- Function: a fixed post on a hood hinge's bracket. The heel of a swinging link strikes it at full opening and goes no further.
- Measured from the bracket's outer face, the link occupies 1.05 to 5.05 mm. Its heel is hollowed to a 6.25 mm radius, and at full opening the hollow's floor comes to 6 mm from the post's axis.
- The bracket is 3 mm steel sheet; its hole will be made to suit. On the far side, at most 2.5 mm may stand out.
- The link's round eye, 22 mm across, turns on a centre 18.4 mm from the post's axis.
- Force: 2.5 kN sideways, centred 3.05 mm from the bracket's face.
- Must not work loose over 10,000 openings, in wet and salt.
- One per hinge: 100,000 a year.

The heel's hollow calls for a body of about 12 mm diameter, which also leaves 1.4 mm to the link's eye. The body is 5.5 mm long, so that its straight flank backs all but 0.05 mm of the link's thickness, with a 0.5 mm radius at the end.

Fastening is by a tail through the sheet, formed over on the far side. Bending where the tail meets the body sets its size: 2.5 kN × 3.05 mm = 7.6 N·m. An 8 mm tail sees 153 MPa. A 6 mm one would see about 360 MPa, beyond the 300 MPa or so at which cold-headed C10C starts to yield.

The formed end is 10.5 mm across and 2 mm high, inside the 2.5 mm allowed. Its cup is 1.8 mm deep and stops short of the sheet, so the tail is solid where it carries load. Cold heading makes the stepped shape without cutting, and the finished hinge's electrocoat guards it against salt.

The part in CadQuery (millimetres):

```python
"""Stop pin. As set. The body bears on the bracket's outer face at z = 0 and runs toward -Z, the link's side."""

import cadquery as cq

BRACKET_T = 3
TAIL_D = 8
UPSET_D = 10.5
UPSET_H = 2
UPSET_R = 1.5
PIN_CUP_D = 6
PIN_CUP_DEPTH = 1.8
PIN_D, PIN_L, PIN_R = 12, 5.5, 0.5


def set_tail(piece, cup_d, cup_depth):
    """A tail through a bracket, and the cupped end that the orbital riveter forms on it."""
    tail = cq.Workplane("XY").circle(TAIL_D / 2).extrude(BRACKET_T)
    upset = (
        cq.Workplane("XY", origin=(0, 0, BRACKET_T))
        .circle(UPSET_D / 2)
        .extrude(UPSET_H)
        .faces(">Z")
        .edges()
        .fillet(UPSET_R)
    )
    cup = cq.Solid.makeCone(
        cup_d / 4, cup_d / 2, cup_depth, pnt=cq.Vector(0, 0, BRACKET_T + UPSET_H - cup_depth)
    )
    return piece.union(tail).union(upset).cut(cq.Workplane(obj=cup))


pin = cq.Workplane("XY").circle(PIN_D / 2).extrude(-PIN_L).faces("<Z").edges().fillet(PIN_R)

result = set_tail(pin, PIN_CUP_D, PIN_CUP_DEPTH)
```
